A water tank has two upright HDPE walls, each 6 mm thick, that bulge apart when it is full. Design the tie that holds them together near the bottom.

- From the near wall's outer face to the far wall's inner face it is 105.4 mm, measured along the tie. The tie stands square to the far wall; the near one is 3° off square.
- It can be put in only from the near side, through a hole that you may specify. The far wall must stay unbroken.
- Water stands 590 mm above it, and it serves about 200 × 260 mm of wall, for years on end.
- The joint must be watertight against detergent solution.
- On the near side it may stand out by 10 mm at most.
- Yearly need: 600.

The pull is 590 mm of water, or 5.8 kPa, on 0.052 m²: about 300 N. That is small, but it never stops and the joints must not leak, so I weld rather than screw. HDPE welds to the tank's own material.

The tie is turned from bar, because a round part can be spun in place and its friction makes both welds at once. A 25 mm shank reaches the far wall's inner face. Its 24 mm end fuses there over 452 mm², at 300 / 452 ≈ 0.7 MPa, without piercing the wall.

At the near wall the shank widens at 45° into a 37 mm head, for a countersunk hole. Bore the hole 25 mm along the tie's axis, 3° off square to the near wall, and countersink it at 90° to 33 mm at the outer face, not to the head's 37: so taper and far end touch together. The taper presses the weld together and seals the hole all round. The head stands 4 mm out, within the 10 allowed. Overall length is 109.4 mm.

CAD program (FreeCAD, mm):

```python
"""Low stern tie."""

import math
import FreeCAD as App
import Part
from FreeCAD import Vector

SHELL_FOOT = 272
TANK_WALL = 6
STERN_Y, STERN_LEAN = 1284, 3
WELL_Y = 1164
STERN_TIES = {"Low": (440, (-95, 95))}
TIE_D, WELD_TAPER = 25, 4


def cos(degrees):
    return math.cos(math.radians(degrees))


def tan(degrees):
    return math.tan(math.radians(degrees))


def turned(profile):
    """Revolves a half section of (diameter, z) about z."""
    points = [Vector(d / 2, 0, z) for d, z in profile]
    face = Part.Face(Part.makePolygon(points + points[:1]))
    return face.revolve(Vector(0, 0, 0), Vector(0, 0, 1), 360)


def stern_y(z):
    return STERN_Y - (z - SHELL_FOOT) * tan(STERN_LEAN)


foot = TANK_WALL - (stern_y(STERN_TIES["Low"][0]) - WELL_Y) / cos(STERN_LEAN)
head = TIE_D + 2 * (WELD_TAPER + 2)
tie = turned([(0, foot), (TIE_D - 1, foot), (TIE_D, foot + 0.5), (TIE_D, -WELD_TAPER), (head, 2), (head, 4), (0, 4)])

result = tie
Part.show(result)
```
